One washer has to do two jobs on our robot arm, three per arm and 900 a year. Both times an M12 socket screw, head Ø18 and 12 high, is tightened to 40 N m through it.

1. It holds a pinion on a motor shaft. The pinion's bore is Ø35 and its tooth roots lie on Ø53.75; a gear meshes right beside it. The shaft ends 9 mm inside the bore.
2. It holds a bearing's inner ring on a pin, in two places. The ring's flat face starts at Ø48, outside its corner radius, and the pin ends 0.5 mm inside it. A cover leaves 21 mm from that face to its floor, and Ø88 across.

It sits in grease or behind the cover.

The two jobs fix the diameter between them. It must stay under the pinion's Ø53.75 roots to clear the meshing gear, and must reach past Ø48 to bear on the inner ring. Ø52 does both, with 2 mm of land on the ring.

Under the cover, 21 mm less the 12 mm head allows 9 mm at most. The screw pulls with about 40 / (0.2 x 0.012) = 17 kN, and on the bearing the washer bridges from the head to the ring. That bends it to about 220 MPa across a diameter at 8 mm. At 6 mm it would be about 390 MPa and would dish, so it is 8 mm, and S355 for its margin over mild plate.

It is a plain disc with a Ø13.5 hole, laser-cut, tumbled and zinc-coated. One part for both jobs saves a second article in the store.

CAD program (build123d, mm):

```python
"""End washer."""

from build123d import *

END_WASHER = (52, 8)
CLEARANCE = {3: 3.4, 4: 4.5, 5: 5.5, 6: 6.6, 8: 9, 10: 11, 12: 13.5, 16: 17.5}
CUT = Mode.SUBTRACT


def oblong(w, h, radius=0, at=(0, 0), turn=0):
    with BuildSketch(mode=Mode.PRIVATE) as sketch:
        with Locations(Location(at, turn)):
            if 2 * radius >= min(w, h):
                Circle(w / 2) if w == h else SlotOverall(max(w, h), min(w, h), rotation=90 * (h > w))
            else:
                RectangleRounded(w, h, radius) if radius else Rectangle(w, h)
    return sketch.sketch


def machine(seats=(), holes=()):
    for seat in seats:
        add(seat.room(), mode=CUT)
    if holes:
        add([room for h in holes for room in h.rooms()], mode=CUT)


edge = oblong(END_WASHER[0], END_WASHER[0], END_WASHER[0] / 2)
thick = END_WASHER[1]
holes = [(0, 0, CLEARANCE[12])]
cutouts = ()
taps = ()

with BuildPart() as plate:
    with BuildSketch():
        add(edge)
        for cutout in cutouts:
            add(cutout, mode=CUT)
        for x, y, d in holes:
            with Locations((x, y)):
                Circle(d / 2, mode=CUT)
    extrude(amount=thick)
    machine(holes=taps)

result = plate.part
```
